Two legs of a toy robot are to swing in opposition. A level steel rod, 2 mm thick and 76 mm long, links them; this part carries the rod at its middle and lets it rock about an upright axis.

Heights are from the rod's centre line:
- Two ribs in the pelvis carry the part, one from 4.3 to 5.7 mm above and one from 4.3 to 5.7 mm below.
- Their round seats are 5.3 mm across in the upper rib and 8.3 mm in the lower. Each seat is split fore and aft between two shells that close round the part.
- Between the ribs there is room for 16 mm across, above the upper rib up to 10 mm, and below the lower rib down to 8 mm.
- It rocks 3° each way, once or twice a second, without upkeep.
- Each end of the rod, 35 mm out, brings about 4 N in use. In rough play the rod presses the part fore or aft with about 50 N.
- The rod must stay centred. A rib in each leg, 0.6 mm beyond the rod's end, stops it if it slips.

Volume: 100,000 a year.

The part is a small spool with a hole across it. Its journals are 5 mm and 8 mm, which leaves 0.15 mm all round in the seats. The 12 mm body between them stops 0.25 mm short of each rib, so the ribs also fix its height. A collar sits above the upper rib.

Acetal runs on plastic ribs without grease. It also has the spring to hold the rod: the bore is 1.96 mm for a 2 mm rod, 12 mm long, with a lead-in at each end. That length keeps the rod square to the axis.

A solid 12 mm body would shrink unevenly. Pockets from both ends of the bore therefore leave a sleeve of about 4.4 mm round the rod and a 1.6 mm web in the middle. They also open the lower journal to left and right; its round faces remain fore and aft, where the rod presses. The hub is injection moulded, with the mould parting through the journals.

CAD program (CadQuery, mm):

```python
"""Rocker hub. Its journals lie along y, which points up from the rod's centre line; the rod goes through along z."""

import math
import cadquery as cq


def twin(corners):
    """The whole of a symmetric outline from its +x half."""
    return [*corners, *((-x, y) for x, y in corners[::-1])]


DRAFT = 1.0
LEAD_IN = 0.3
ROD_Z = 70.5  # height over the floor, midway between the pelvis ribs
TIGHT_D = 1.96
ROCKER_RIBS, ROCKER_RIB = (ROD_Z + 5, ROD_Z - 5), 1.4
ROCKER_D, ROCKER_NECK, ROCKER_FOOT = 12, 5, 8
HUB_D = 4.4


def loft(lower, upper, y, z0, z1):
    """A straight-sided solid between two sketches, at heights z0 and z1."""
    return (
        cq.Workplane("XY")
        .placeSketch(lower.moved(cq.Location((0, y, z0))), upper.moved(cq.Location((0, y, z1))))
        .loft(ruled=True)
    )


def pad(wide, high, r, grow=0):
    """A rounded rectangle, moved outward by grow."""
    return cq.Sketch().rect(wide + 2 * grow, high + 2 * grow).vertices().fillet(r + grow)


def prism(y, wide, high, r, z0, z1, draft=DRAFT):
    """The pad at z0, drawn to z1. It narrows on its way by the draft, or widens if that is negative."""
    grow = -(z1 - z0) * math.tan(math.radians(draft))
    return loft(pad(wide, high, r), pad(wide, high, r, grow), y, z0, z1)


def throat(grow=0):
    """The stepped outline that bounds a pocket, moved outward by grow."""
    slope = (2.9 - 2.4) / (4.5 - 2.3)
    drop = grow * (math.hypot(1, slope) - slope)
    points = twin([
        (2.3 + grow, -6 - grow),
        (2.3 + grow, -2.9 - drop),
        (4.5 + grow, -2.4 - drop),
        (4.5 + grow, 4 + grow),
    ])
    return cq.Sketch().polygon([*points, points[0]])


def bore(d, z0, z1):
    """A bore with a lead-in at each end."""
    r = d / 2
    return (
        cq.Workplane("XZ")
        .polyline([(0, z0), (r + LEAD_IN, z0), (r, z0 + LEAD_IN), (r, z1 - LEAD_IN), (r + LEAD_IN, z1), (0, z1)])
        .close()
        .revolve(360, (0, 0), (0, 1))
    )


r, neck, foot = ROCKER_D / 2, ROCKER_NECK / 2, ROCKER_FOOT / 2
top, low = ROCKER_RIBS[0] - ROD_Z - ROCKER_RIB / 2 - 0.25, ROCKER_RIBS[1] - ROD_Z + ROCKER_RIB / 2 + 0.25
hub = (
    cq.Workplane("XY")
    .polyline([
        (0, low - 3), (foot - 0.4, low - 3), (foot, low - 2.6), (foot, low),
        (r - 1.3, low + 0.05), (r, low + 1.8), (r, top - 1.8), (r - 1.3, top - 0.05),
        (neck, top), (neck, top + 2), (foot, top + 2.05), (foot, top + 3.35), (0, top + 3.4),
    ])
    .close()
    .revolve(360, (0, 0), (0, 1))
)

# cored from both ends of the rod's sleeve
pocket = (
    prism(-1.4, 8.6, 8.4, 1.6, 0.8, 8, -DRAFT)
    .intersect(loft(throat(), throat((8 - 0.5) * math.tan(math.radians(DRAFT))), 0, 0.5, 8))
    .cut(prism(1.5, HUB_D, HUB_D + 3, 2.1, 0, 9))
)
hub = hub.cut(pocket).cut(pocket.mirror("XY"))

result = hub.cut(bore(TIGHT_D, -r, r))
```
